Two keys at the stern of a floating pool robot, with their centres only about 3 mm above the waterline, are pressed through this piece, which must keep water out of the electronics behind them and let two indicator lights show. Measured outward from the circuit board's face, the switches' tops stand at 5.1 mm, 16 mm apart, and close after 0.3 mm; the housing wall runs from 7.0 to 9.5 with two 9.8 mm holes, and the outer skin's face is at 15.0, with one slot 29 × 13 mm round both keys. Fences on the housing leave a space 38.2 × 19.4 mm, the screwed-down board can press on whatever lies there, and 30,000 are needed a year for chlorinated and salt water in the sun.

One soft piece can be seal, spring and key at once. Translucent silicone of 40 Shore A lets the lights through and stands sun and pool water. It is compression moulded.

The outline is 38 × 19 mm, to suit the fences. The rim is 8.2 mm high in a 7.0 mm gap, so the board squeezes it by 15% against the housing all round, and no separate gasket is needed.

Inside the rim a web only 0.7 mm thick carries the keys, so they move easily while the seal stays still. Each key is 8.6 mm across at its tip and passes the 9.8 mm hole without rubbing. It is drawn 1 mm proud of the outer skin, but the housing pushes the rim and web about 0.4 mm inward, so it ends about 0.6 mm proud. Behind it a short 4 mm pusher rests about 0.5 mm off the switch, so squeezing the rim doesn't hold the switch down. The switch closes after 0.5 + 0.3 = 0.8 mm, with the key about 0.2 mm below the skin; the 13 mm slot lets a fingertip follow it that far.

CAD program (FreeCAD, mm):

```python
"""Keypad."""

import math
import FreeCAD as App
import Part
from FreeCAD import Vector

STERN_Y = 211
BOX_WALL = 2.5
BOX_BACK = 205.5
BOARD_SEAT = 196
KEY_D = 9
KEYPAD = (38, 19)
KEY_XS = (-8, 8)
KEYPAD_SQUEEZE = (0.8, 0.4)
SWITCH_HEIGHT = 5.1


def tan(degrees):
    return math.tan(math.radians(degrees))


def rod(d, root, tip, draft):
    """A round of diameter d at its tip, growing by the draft toward its root."""
    way = tip - root
    return Part.makeCone(d / 2 + way.Length * tan(draft), d / 2, way.Length, root, way)


def rounded_box(length, width, height, radius, z=0):
    """A box centred on the z axis, standing on z, with rounded upright edges."""
    box = Part.makeBox(length, width, height, Vector(-length / 2, -width / 2, z))
    return box.makeFillet(radius, [e for e in box.Edges if e.BoundBox.ZLength > height / 2])


def make_keypad():
    """Translucent silicone, 40 Shore A; z points aft, which is outward, from the unsqueezed rim's face; the board's face lies at z = 0.8. The button board squeezes its rim against the box by 15%, and the pushers then stand 0.5 off the switches."""
    under, over = KEYPAD_SQUEEZE
    web, keys = under + BOX_BACK - BOX_WALL - BOARD_SEAT, [(x, 0) for x in KEY_XS]
    pusher, tip = under + SWITCH_HEIGHT + 0.5 + over, under + STERN_Y + 1 - BOARD_SEAT
    keypad = rounded_box(*KEYPAD, web + over, 5)
    keypad = keypad.cut(rounded_box(KEYPAD[0] - 5, KEYPAD[1] - 5, web - 0.7, 2.5))
    keypad = keypad.cut(rounded_box(KEYPAD[0] - 5, KEYPAD[1] - 5, over, 2.5, web))
    for x, y in keys:
        keypad = keypad.fuse(rod(KEY_D - 0.4, Vector(x, y, web - 0.5), Vector(x, y, tip), 1))
        keypad = keypad.fuse(rod(4, Vector(x, y, web), Vector(x, y, pusher), 1))
    return keypad.removeSplitter()


result = make_keypad()
Part.show(result)
```
